- Seals the air joint between a robot vacuum's fixed brush hood and its removable dust bin.
- Datum: centre of the joint, on the hood's flat rear face. The hood's opening is 70 mm wide and 15 mm high, with 5 mm corner radii.
- The bin's flat wall has an opening of 68 by 13 mm on the same centre. It comes straight toward the hood.
- The gap between the faces is 2.5 mm with the bin fully home and 3.0 mm when the bin rests back on its catch. It must seal at both.
- It should also push the bin back so that it does not rattle.
- Suction up to 1,500 Pa; dusty air; the bin comes out every few days.
- 100,000 a year.

The gap varies by 0.5 mm, so the seal needs a soft material and enough thickness to stay squeezed at the wide end. Foam 4 mm thick is compressed by 38 % in the 2.5 mm gap and by 25 % in the 3.0 mm gap. A 3 mm sheet would have no squeeze left with the bin on its catch.

The same squeeze acts as the spring that holds the bin back. The faces meet squarely and do not slide, so plain foam does not get rubbed away.

The frame is 4 mm wide all round. Its opening matches the hood's 70 by 15 mm, so no foam hangs in the air stream, and the outside is 78 by 23 mm.

It is flat and of one thickness, so a steel-rule die cuts it from sheet. Adhesive holds it on the hood, where it stays put when the bin is emptied.

CAD program (CadQuery, mm):

```python
"""Mouth gasket. Seals the hood to the bin, and holds the bin back against its catch; neither moves at work."""

import cadquery as cq

MOUTH_HALF, MOUTH_Z, MOUTH_R = 34, (35, 48), 4
CUFF = 1

width = 2 * (MOUTH_HALF + CUFF)
height = MOUTH_Z[1] - MOUTH_Z[0] + 2 * CUFF
web = 4
thickness = 4
r = MOUTH_R + CUFF

opening = cq.Workplane("XY").rect(width, height).extrude(thickness).edges("|Z").fillet(r)

result = (
    cq.Workplane("XY")
    .rect(width + 2 * web, height + 2 * web)
    .extrude(thickness)
    .edges("|Z")
    .fillet(r + web)
    .cut(opening)
)
```
